- Closes the underside of a bench unit and carries its heavy parts. One per unit, 200 a year.
- Datum: x from the middle, y from the housing's top front edge; mm. The housing covers x±310, y−52 to 540.
- Housing nuts, M4: x±117 at y−41/529; x±299 at y10/244/478. They sit on bent and welded parts, up to 0.7 out of place.
- Feet, M6: x±280, y−22/510.
- Lamp posts, M4: x±268, y95/445.
- Power supply, M3: x126.5/203.5, y51.5/168.5.
- Pump, M4: x−8/48, y−18/30. Valve, M4: x−158/−142, y35.
- Cable clips, M4, fitted from above: (196,440), (144.5,309.5), (96,190), (96,65).
- Cooling air enters here. The outlet grille has 27 cm² open; mains parts lie right of x30.
- Load: 28 kg unit plus a 200 N lean. Dry room, 10–35 °C.

A flat plate does this job, since the housing stiffens its edges. I cut it by laser from 1.2 mm galvanised steel, which needs no paint. At 614 x 586 mm it stays 3 mm inside the housing all round.

The ten housing holes are 5.5 mm for M4 screws. That gives 0.75 mm of play every way, enough for nuts that are 0.7 mm out. Feet and cable clips need threads, so their holes take clinch nuts; the other units get plain clearance holes.

Air comes in through 40 slots of 50 x 2 mm, about 40 cm² in all, so the inlet is more open than the 27 cm² outlet. The slots lie between x-236 and x-44, clear of the mains parts, and their 2 mm width keeps fingers out.

The model, in build123d:

```python
"""Floor."""

from build123d import *

W = 620
D = 540
T = 1.2  # steel sheet
NOSE = 52
FOOT_H, FOOT_IN = 15, 30
BASE_Z = FOOT_H + T
FLOOR_IN, FLOOR_PITCH = 11, 234  # screws
M3 = 3.4
M4 = 4.5
M5 = 5.5
CLINCH = {3: (4.2, 6.3, 1.5), 4: (5.4, 7.9, 2), 5: (6.4, 8.7, 2), 6: (8.7, 11, 4)}  # hole, body, height
RAIL_Y = 175
RAIL_HOLE = 268
SUPPLY_HOLES, PUMP_HOLES, MOUNT_H = (117, 77), (56, 48), 10
VALVE_X = -150
PUMP_X = 20
TUBE_Y = 6
AIR_AT = (-140, 130)  # the air inlet, away from the supply and the mains wires
P_CLIP_REACH = 11
P_CLIP_PITCH = 125


def spot(at, out, x_dir=None):
    """A place on a face, its z pointing out of it."""
    return Location(Plane(at, x_dir=x_dir, z_dir=out))


def above(places, height):
    return [p * Pos(0, 0, height) for p in places]


def behind(places, depth=T):
    return [p * Pos(0, 0, -depth) * Rot(0, 180, 0) for p in places]


def corners(places, dx, dy):
    return [p * Pos(a * dx / 2, b * dy / 2) for p in places for a in SIDES for b in SIDES]


SIDES = (-1, 1)
DOWN = (0, 0, -1)
FLOOR_ANGLES = [Pos(s * W / 2, (D - NOSE) / 2, BASE_Z) * Rot(0, 0, 90 + 90 * s) for s in SIDES]
ANGLE_SPOTS = behind([p * Pos(FLOOR_IN, k * FLOOR_PITCH) for p in FLOOR_ANGLES for k in (-1, 0, 1)], 0)
FLOOR_SPOTS = [spot((s * FLOOR_PITCH / 2, y, BASE_Z), DOWN) for s in SIDES for y in (FLOOR_IN - NOSE, D - FLOOR_IN)]
FOOT_SPOTS = [spot((s * (W / 2 - FOOT_IN), y, FOOT_H), DOWN) for s in SIDES for y in (FOOT_IN - NOSE, D - FOOT_IN)]
VALVE, PUMP, SUPPLY = Pos(VALVE_X, TUBE_Y + 29, BASE_Z), Pos(PUMP_X, TUBE_Y, BASE_Z + MOUNT_H), Pos(165, 110, BASE_Z) * Rot(0, 0, -90)
POSTS, MOUNTS = corners([Pos(0, D / 2, BASE_Z)], 2 * RAIL_HOLE, 2 * RAIL_Y), corners(above([PUMP], -MOUNT_H), *PUMP_HOLES)
UNIT_SPOTS, SUPPLY_SPOTS = behind(MOUNTS + [VALVE * Pos(8 * s, 0) for s in SIDES]), behind(corners([SUPPLY], *SUPPLY_HOLES))
P_CLIPS = [Pos(x, 440 - P_CLIP_PITCH * k, BASE_Z) * Rot(0, 0, turn) for k, (x, turn) in enumerate(((185, -90), (135, -120), (85, -90), (85, -90)))]
P_CLIP_SPOTS = [p * Pos(0, P_CLIP_REACH) for p in P_CLIPS]


def rod(d, z0, z1, mode=Mode.ADD):
    with Locations((0, 0, (z0 + z1) / 2)):
        Cylinder(d / 2, abs(z1 - z0), mode=mode)


def pierce(places, d):
    with Locations(*places):
        rod(d, -2 * T, 2 * T, CUT)


CUT = Mode.SUBTRACT

with BuildPart() as floor:
    with BuildSketch(Plane.XY.offset(FOOT_H)):
        with Locations((0, (D - NOSE) / 2)):
            RectangleRounded(W - 6, D + NOSE - 6, 5)
        with Locations(AIR_AT), GridLocations(10, 60, 20, 2):
            SlotOverall(50, 2, rotation=90, mode=CUT)
    extrude(amount=T)
    pierce(FLOOR_SPOTS + ANGLE_SPOTS, M5)  # wide for M4, as their nuts lie across bends and welds
    pierce(POSTS + UNIT_SPOTS, M4)
    pierce(SUPPLY_SPOTS, M3)
    pierce(FOOT_SPOTS, CLINCH[6][0])
    pierce(P_CLIP_SPOTS, CLINCH[4][0])

result = floor.part
```
